Two thumb joysticks steer a desktop robot arm, and this base keeps them and their electronics together on the table. From its front left corner, a breadboard of 54.5 x 82.5 mm is centred 104.5 mm to the right and 43 mm back. A second, turned 16° clockwise, is centred at 229 and 62 mm. Each has a joystick near its front, at 104.5 and 19 mm and at 222 and 39 mm, which thumbs push down and sideways. Between them an Arduino Uno covers 133.5 to 186.8 mm across and 8.4 to 77 mm back, standing on bare solder tails 1.8 mm long. A rubber band holds it down: it runs round the base from front to back, 156.4 mm from the left, and passes 0.6 mm thick between base and table. The breadboards have adhesive backs and may overhang the edges, but the joysticks need support beneath them. The base is loose and gets picked up by hand, indoors. One a year.

Bare solder tails rule out a metal base, and adhesive backs want a smooth one. Acrylic gives both and is cut by laser in one pass. As the table takes the thumbs' push, 2 mm is thick enough. As drawn, though, the base rocks on the rubber band, which passes under it between the joysticks: a pushed stick sinks by up to 0.6 x 145.5 / 93.6 = 0.9 mm before the table takes the push. Rubber pads 1 mm thick must be stuck underneath, below both joysticks and near the corners, to lift the base clear of the band.

The sheet is 250 x 83 mm. That puts both joysticks over it and takes the Uno's board with 6 mm or more to spare front and back. The left breadboard overhangs the rear edge by about 1 mm. The turned one hangs over the rear and right edges by more, which its adhesive has to bear when a pupil lifts the sheet.

The front right corner is cut off by 33 x 26 mm, and there are three spare 5 mm holes. All outer corners are rounded to 1 mm, since hands and wires pass them.

The part in build123d (millimetres):

```python
"""Controller sheet."""

from build123d import *

CORNER_R = 1  # of the outer corners, where hands and wires pass
SHEET_L, SHEET_W, SHEET_T = 250, 83, 2
SHEET_CORNER = (33, 26)
SHEET_HOLES, SHEET_HOLE_D = ((11, 18), (11, 65), (62, 51)), 5

with BuildPart() as sheet:
    with BuildSketch() as outline:
        Polygon((0, 0), (SHEET_L - SHEET_CORNER[0], 0), (SHEET_L, SHEET_CORNER[1]), (SHEET_L, SHEET_W), (0, SHEET_W), align=None)
        fillet(outline.vertices(), CORNER_R)
        with Locations(*SHEET_HOLES):
            Circle(SHEET_HOLE_D / 2, mode=Mode.SUBTRACT)
    extrude(amount=SHEET_T)

result = sheet.part
```
